- Carries a servo motor's rotor and resolver and drives the load.
- Datum: shoulder behind the shaft end; distances run rearward.
- Shaft end, ahead of the datum: 14 by 30 mm, key 5 x 5 x 20 at its middle, M5 centre hole.
- Seal lips for a 15 mm shaft, at 4 and 8.5.
- Bearings 15 mm bore, 9 wide, starting at 11.5 and 219. A 0.5 shim and 1 mm circlip go before the first, a circlip behind the second.
- Rotor parts, 20 mm bore, from 77.5 to 145.5, slid on from the front; key 5 x 5 x 56 centred at 111.5.
- Resolver rotor, 12 mm bore, 233 to 259, behind a 0.5 shim; key 3 x 3 x 10 at 246; M10 x 1 nut, 11.4 high.
- Magnets and resolver must keep their angle.
- 6.7 N m; 450 N radial at mid shaft end; 140 N axial; 6000 rpm.
- 1,500 a year.

The diameters step so that each part slides freely to its own seat: 14 mm at the end, 14.95 under the seal, 15.005 under the bearing, 19 for the body and 20.035 under the rotor. A 24 mm collar stops the rotor parts. Towards the rear it steps down through 19, 15.005 and 11.98 mm to the M10 thread. There are two exceptions. The rear bearing is also pressed over the 3.4 mm land behind its circlip groove. The rotor parts share one seat, so those at the back go on hot or under the press, over the places of those in front.

C45 is turned from bar, hardened under the seal lip and ground between centres, so all seats share one axis. The three keyways lie in one line, which fixes the resolver's angle to the magnets.

The front circlip groove, 14.3 mm across, is critical: 450 N x 26 mm / 287 mm³ = 41 MPa, or about 120 MPa with a notch factor of three. The shoulder behind the front bearing, at 20.5, carries the same 41 MPa. A sharp inner corner there would invite a fatigue crack, so it has a 0.2 mm radius, which keeps the notch factor below three and clears the bearing's own 0.3 mm corner. Between the bearings the 19 mm body bends about 0.03 mm.

The part in build123d (millimetres):

```python
"""Shaft, along Z. The datum shoulder lies at z = 0 and the shaft end points toward +Z, so the brief's rearward distances are negative here."""

import math
from build123d import *

LEAD_IN = 0.5
BEARING_BORE = 15
BEARING_W = 9
FRONT_BEARING_X, REAR_BEARING_X = -11.5, -219  # their front faces
SHAFT_CLIP_T, SHAFT_CLIP_GROOVE_D, SHAFT_CLIP_SLOT = 1, 14.3, 1.1  # DIN 471
SHIM_T = 0.5
RESOLVER_X = -233
RESOLVER_L = 26
RESOLVER_BORE = 12
RESOLVER_KEY_W = 3
RESOLVER_KEY_L = 10
RESOLVER_KEYWAY_DEPTH = 1.8
STACK_X, LAMINATIONS, LAMINATION_T = -81.5, 120, 0.5
STACK_L = LAMINATIONS * LAMINATION_T
STACK_MID = STACK_X - STACK_L / 2
CORE_BORE = 20
ROTOR_PRESS = 0.035
CORE_KEY_L = 56
BALANCE_T = 4
SHAFT_END_D, SHAFT_END_L, CENTRE_MOUTH_D = 14, 30, 7
SHAFT_END_THREAD = 15
KEY_W = 5
KEY_L = 20
KEYWAY_DEPTH, KEY_PRESS, KEY_END_PLAY = 3, 0.02, 0.2  # P9
JOURNAL_PRESS = 0.005  # k5: of the 11 to 25 microns of a C3 bearing, 11 are left on average, and 8 when it is warm
SEAL_TRACK_D = 14.95  # h11, under the journal, so that the bearing passes over it without touching
SHAFT_BODY_D, COLLAR_D, COLLAR_L = 19, 24, 5
SHOULDER_R = 0.2  # behind the front bearing, against fatigue; it clears the bearing's 0.3 corner
TAIL_THREAD_D = 10
TAIL_END_X = -273
TAIL_CENTRE_D = 4
COLLAR_X = STACK_X - STACK_L - BALANCE_T
NUT_X = RESOLVER_X - RESOLVER_L


def tan(degrees):
    return math.tan(math.radians(degrees))


def section(points):
    """Half section for a revolve about Z. A third number rounds that corner."""
    with BuildSketch(Plane.XZ) as half:
        with BuildLine():
            Polyline([p[:2] for p in points], close=True)
        make_face()
        for r, z, radius in (p for p in points if len(p) == 3):
            fillet(half.vertices().sort_by_distance((r, z, 0))[0], radius)
    return half.sketch


RETAINER_X = FRONT_BEARING_X - BEARING_W
JOURNAL_R, CORE_SEAT_R, TAIL_R = (BEARING_BORE + JOURNAL_PRESS) / 2, (CORE_BORE + ROTOR_PRESS) / 2, RESOLVER_BORE / 2 - 0.01
CORE_SEAT_X = STACK_X + BALANCE_T + 0.5
TAIL_RELIEF_D, TAIL_RELIEF_W = TAIL_THREAD_D - 1.6, 2
TRACK_R, TRACK_END_X = SEAL_TRACK_D / 2, FRONT_BEARING_X + SHIM_T + SHAFT_CLIP_T
RESOLVER_SHOULDER_X = RESOLVER_X + SHIM_T
SHAFT_GROOVES = (TRACK_END_X - SHAFT_CLIP_SLOT, REAR_BEARING_X - BEARING_W - SHAFT_CLIP_SLOT)  # their rear flanks
KEY_X, RESOLVER_KEY_X = SHAFT_END_L / 2, RESOLVER_X - RESOLVER_L / 2
KEYS = {  # in one line, so that magnets and resolver keep their angle: place, radius of the seat, width, length and depth of the keyway
    "output": (KEY_X, SHAFT_END_D / 2, KEY_W, KEY_L, KEYWAY_DEPTH), "core": (STACK_MID, CORE_SEAT_R, KEY_W, CORE_KEY_L, KEYWAY_DEPTH),
    "resolver": (RESOLVER_KEY_X, TAIL_R, RESOLVER_KEY_W, RESOLVER_KEY_L, RESOLVER_KEYWAY_DEPTH)}
SHAFT_FRONT = [  # shaft end, seal track, bearing journal, rotor seat and collar
    (SHAFT_END_D / 2 - LEAD_IN, SHAFT_END_L), (SHAFT_END_D / 2, SHAFT_END_L - LEAD_IN), (SHAFT_END_D / 2, 0),
    (TRACK_R - 0.1, 0), (TRACK_R, -0.3), (TRACK_R, TRACK_END_X), (JOURNAL_R, SHAFT_GROOVES[0]), (JOURNAL_R, RETAINER_X, SHOULDER_R),
    (SHAFT_BODY_D / 2 - 0.3, RETAINER_X), (SHAFT_BODY_D / 2, RETAINER_X - 0.3), (SHAFT_BODY_D / 2, CORE_SEAT_X + 2),
    (CORE_SEAT_R, CORE_SEAT_X), (CORE_SEAT_R, COLLAR_X), (COLLAR_D / 2 - 0.3, COLLAR_X), (COLLAR_D / 2, COLLAR_X - 0.3)]
SHAFT_REAR = [  # threaded tail, resolver seat, bearing journal and collar
    (TAIL_THREAD_D / 2 - 0.7, TAIL_END_X), (TAIL_THREAD_D / 2, TAIL_END_X + 0.7), (TAIL_THREAD_D / 2, NUT_X + TAIL_RELIEF_W),
    (TAIL_R - 0.3, NUT_X + TAIL_RELIEF_W), (TAIL_R, NUT_X + TAIL_RELIEF_W + 0.8), (TAIL_R, RESOLVER_SHOULDER_X),
    (JOURNAL_R - 0.3, RESOLVER_SHOULDER_X), (JOURNAL_R, RESOLVER_SHOULDER_X + 0.8), (JOURNAL_R, REAR_BEARING_X),
    (SHAFT_BODY_D / 2 - 0.3, REAR_BEARING_X), (SHAFT_BODY_D / 2, REAR_BEARING_X + 0.3), (SHAFT_BODY_D / 2, COLLAR_X - COLLAR_L - 3),
    (COLLAR_D / 2, COLLAR_X - COLLAR_L)]

with BuildPart() as shaft:
    front_centre = [(0, SHAFT_END_L - SHAFT_END_THREAD), (5 / 2, SHAFT_END_L - SHAFT_END_THREAD),
                    (5 / 2, SHAFT_END_L - (CENTRE_MOUTH_D - 5) / 2 / tan(30)), (CENTRE_MOUTH_D / 2, SHAFT_END_L)]
    rear_centre = [(TAIL_CENTRE_D / 2, TAIL_END_X), (0, TAIL_END_X + TAIL_CENTRE_D / 2 / tan(30))]
    revolve(section([*front_centre, *SHAFT_FRONT, *SHAFT_REAR[::-1], *rear_centre]), Axis.Z)
    for x, root, width in (*((x, SHAFT_CLIP_GROOVE_D, SHAFT_CLIP_SLOT) for x in SHAFT_GROOVES), (NUT_X, TAIL_RELIEF_D, TAIL_RELIEF_W)):
        with BuildSketch(Plane.XY.offset(x)):
            Circle(COLLAR_D / 2)
            Circle(root / 2, mode=Mode.SUBTRACT)
        extrude(amount=width, mode=Mode.SUBTRACT)
    for x, seat_r, width, length, depth in KEYS.values():
        with BuildSketch(Plane.YZ.offset(seat_r)):
            with Locations((0, x)):
                SlotOverall(length + KEY_END_PLAY, width - KEY_PRESS, rotation=90)
        extrude(amount=-depth, mode=Mode.SUBTRACT)

result = shaft.part
```
